This is the body of an electric cylinder that pushes and pulls with up to 10 kN. Stations run from its rear end.

- It spans 300 mm between two 88 mm square end faces. At each end it takes a 79.96 mm spigot, 6 mm long, with an O-ring, and four M8 screws on a 100 mm circle at 45°, up to 20.5 mm deep.
- A bearing carrier of 63.4 mm fills the first 49 mm.
- A piston with split guide bands for a 64 mm bore enters from the rear and runs at 450 mm/s. Oil must pass it below, air above.
- Two piston keys, 11.8 mm wide, lie on one diagonal and reach 36.5 mm from the axis. They must not turn under 10.6 N m.
- An M20 × 1.5 breather with an 8 mm shank sits on top at 174 mm, clear of the bands.
- Pivot pins of 25 mm enter both sides at 22 mm, with 5 kN each.
- Coolant splashes the outside. 3,000 are needed a year.

Slots, oil ways and screw holes all run the full length, so one extrusion die forms them, and 3,000 a year justifies it. The alloy is 6063-T6. The bore is honed to 64 mm and hard anodised for the bands; the outside is powder coated.

The key slots are 12 mm wide and reach 37 mm from the axis. Two 24 mm channels, above and below, reach equally far. They leave a 7 mm wall for the breather's thread, and its shank ends 4 mm outside the bore.

Both ends have 80 mm seats, 7 mm deep. At the rear a 30° lead-in, 2 mm long, closes the bands as they enter. The corner holes are tapped 23 mm deep.

The end seats are the weakest section, yet 10 kN gives under 5 MPa there. The pivot bores are 10 mm deep. They stop 2 mm short of the main bore, where the carrier stands 0.3 mm behind the wall. Only 2.5 mm parts them from the rear seat, so they need a load test.

The part in build123d (millimetres):

```python
"""Profile, standing on its rear end: z is the station, y is up."""

from math import cos, radians, sin, tan
from build123d import *

def polar(radius, angle):
    return radius * cos(radians(angle)), radius * sin(radians(angle))


def circle_of(diameter, count, start=0):
    return [polar(diameter / 2, start + 360 * k / count) for k in range(count)]


TAP_DRILL = {2.5: 2.05, 3: 2.5, 4: 3.3, 5: 4.2, 6: 5, 8: 6.8}
EDGE, LEAD_IN = 0.5, 1  # chamfers
CORE_DRAFT = 2
PILOT_D = 80
BOLT_CIRCLE = 100  # corner screws
CORNERS = circle_of(BOLT_CIRCLE, 4, 45)
WIDTH, CORNER_R, PROFILE_L = 88, 7, 300
BORE, END_SEAT_L, BORE_LEAD_L, BORE_LEAD_ANGLE = 64, 7, 2, 30  # the lead-in closes the guide bands
SLOT_W, SLOT_TOP, SLOT_R = 12, 37, 1  # two slots guide the keys
CHANNEL_W, CHANNEL_R = 24, 3  # oil passes the piston below and air above, where the breather opens clear of the guide bands
CORNER_THREAD_L = 23
TRUNNION_D, TRUNNION_AT = 25, 22  # H7, for pivot pins
TRUNNION_DEPTH = 10
BREATHER_AT = 174
BREATHER_M = 20
PISTON_TURN = -45  # brings the keys into their slots
ON_BASE = (Align.CENTER, Align.CENTER, Align.MIN)
CENTRE = ((0, 0),)


def boss(diameter, z0, z1, at=CENTRE, mode=Mode.ADD):
    with Locations(*[(x, y, z0) for x, y in at]):
        Cylinder(diameter / 2, z1 - z0, align=ON_BASE, mode=mode)


def bore(diameter, z0, z1, at=CENTRE):
    boss(diameter, z0, z1, at, Mode.SUBTRACT)


def rims(part, *circles):
    """The round edges about the z axis with these diameters and heights."""
    edges = part.edges().filter_by(GeomType.CIRCLE)
    return [e for e in edges for d, z in circles if abs(2 * e.radius - d) < 0.001 and (e.arc_center - Vector(0, 0, z)).length < 0.001]


def prism(sketch, z0, z1, mode=Mode.ADD):
    extrude(Pos(0, 0, z0) * sketch, z1 - z0, dir=(0, 0, 1), mode=mode)


def cone(diameter, z0, z1, at=CENTRE, angle=CORE_DRAFT, mode=Mode.ADD, root_r=0, end_r=0):
    """A tapered boss or cut of this diameter at z0, narrowing toward z1, with a fillet at its root or end."""
    root, end = diameter / 2, diameter / 2 - abs(z1 - z0) * tan(radians(angle))
    foot = [(root + 2 * root_r, z0 - root_r / 4)] if root_r else []
    with BuildSketch(Plane.XZ, mode=Mode.PRIVATE) as section:
        with BuildLine():
            side = [*foot, (root, z0), (end, z1), (0, z1)]
            FilletPolyline(side, radius=[root_r] * len(foot) + [end_r])
            Polyline(side[-1], (0, side[0][1]), side[0])
        make_face()
    with Locations(*at):
        add(revolve(section.sketch, Axis.Z, mode=Mode.PRIVATE), mode=mode)


def core(diameter, z0, z1, at=CENTRE, angle=CORE_DRAFT, end_r=0):
    cone(diameter, z0, z1, at, angle, Mode.SUBTRACT, end_r=end_r)


def profile_section(bore_d=BORE):
    with BuildSketch(mode=Mode.PRIVATE) as section:
        RectangleRounded(WIDTH, WIDTH, CORNER_R)
        Circle(bore_d / 2, mode=Mode.SUBTRACT)
        RectangleRounded(SLOT_W, 2 * SLOT_TOP, SLOT_R, rotation=PISTON_TURN, mode=Mode.SUBTRACT)
        RectangleRounded(CHANNEL_W, 2 * SLOT_TOP, CHANNEL_R, mode=Mode.SUBTRACT)
        with Locations(*CORNERS):
            Circle(TAP_DRILL[8] / 2, mode=Mode.SUBTRACT)
    return section.sketch


with BuildPart() as profile:
    prism(profile_section(), 0, PROFILE_L)
    bore(PILOT_D, 0, END_SEAT_L)
    bore(PILOT_D, PROFILE_L - END_SEAT_L, PROFILE_L)
    chamfer(rims(profile, (PILOT_D, 0), (PILOT_D, PROFILE_L)), LEAD_IN)
    core(BORE + 2 * BORE_LEAD_L * tan(radians(BORE_LEAD_ANGLE)), END_SEAT_L, END_SEAT_L + 2 * BORE_LEAD_L, angle=BORE_LEAD_ANGLE)
    bore(8, 0, CORNER_THREAD_L, CORNERS)
    bore(8, PROFILE_L - CORNER_THREAD_L, PROFILE_L, CORNERS)
    with Locations(*[Plane((side * WIDTH / 2, 0, TRUNNION_AT), z_dir=(side, 0, 0)) for side in (1, -1)]):
        Hole(TRUNNION_D / 2, TRUNNION_DEPTH)
        core(TRUNNION_D + 2 * EDGE, 0, -LEAD_IN, angle=45)
    with Locations(Plane((0, WIDTH / 2, BREATHER_AT), z_dir=(0, 1, 0))):
        Hole(BREATHER_M / 2, WIDTH / 2 - SLOT_TOP)

result = profile.part
```
